- Holds a soft rubber strip along the edge of a sorter deck, so that parcels and letters don't fall between carts.
- It sits on an upright steel lip 625 mm long, with M4 clearance holes at ±290 and ±96.7 mm from the middle. The hole line is the datum for heights, the lip's face for depths.
- The strip hangs on a T-foot: 1.6 mm thick, 10.6 mm high, on a stem 3 mm high. The strip's soft part starts 8 mm out from the lip.
- Below it, other screws with 10.5 mm heads sit 13 mm under the hole line and must stay reachable from outside.
- The strip is light, but carts go round upside down and parcels rub along it.
- 1,500 a year; a simple die is affordable.

The same section runs the full 625 mm, so an extrusion in 6063-T6 needs only sawing, four drilled holes and black paint.

The section is 7.5 mm deep and 14 mm high. Depth is tight, so the screw heads and the strip share it. Behind an 8 mm mouth, the M4 button heads (7.6 mm across, 2.2 high) sit on a 1.5 mm back wall and end 3.7 mm out. The T-slot starts at 4 mm, so the strip's foot slides over the heads. The slot is 2 × 11 mm, which gives the foot 0.4 mm of play each way for threading in from the end.

Two lips 1.5 mm thick hold the foot when the cart is upside down. Nothing in the section holds it lengthwise: the slot is open at both ends, and parcels that rub along the strip would work it out. So once the foot is threaded in, a drop of cyanoacrylate at each end fixes it in the slot. To change a worn strip, its glued ends are cut free first. The lower edge lies 7 mm under the hole line, and the heads below begin at 7.75, so those screws come out with the holder in place.

CAD program (CadQuery, mm):

```python
"""Strip holder."""

import cadquery as cq

M4_CLEAR = 4.5
FOLD_L = 625
LIP_HOLE_X = [290 * k / 3 for k in (-3, -1, 1, 3)]
HOLDER_W, HOLDER_H, HOLDER_WALL = 7.5, 14, 1.5
HOLDER_MOUTH, HOLDER_SLOT_OUT = 8, 4
STRIP_T = 2


def holder_section():
    """Out from the lip, and up from the screws: a recess for their heads, then a T-slot."""
    return (
        cq.Sketch()
        .push([(HOLDER_W / 2, 0)])
        .rect(HOLDER_W, HOLDER_H)
        .reset()
        .vertices()
        .fillet(0.5)
        .reset()
        .push([(HOLDER_WALL + HOLDER_W / 2, 0)])
        .rect(HOLDER_W, HOLDER_MOUTH, mode="s")
        .reset()
        .push([(HOLDER_SLOT_OUT + STRIP_T / 2, 0)])
        .rect(STRIP_T, HOLDER_H - 2 * HOLDER_WALL, mode="s")
        .reset()
    )


holder = (
    cq.Workplane("YZ")
    .placeSketch(holder_section())
    .extrude(FOLD_L / 2, both=True)  # the slot stays open at both ends; a drop of glue at each stops the strip creeping
)
screw_holes = (
    cq.Workplane("XZ")
    .pushPoints([(x, 0) for x in LIP_HOLE_X])
    .circle(M4_CLEAR / 2)
    .extrude(-HOLDER_WALL)
)

result = holder.cut(screw_holes)
```
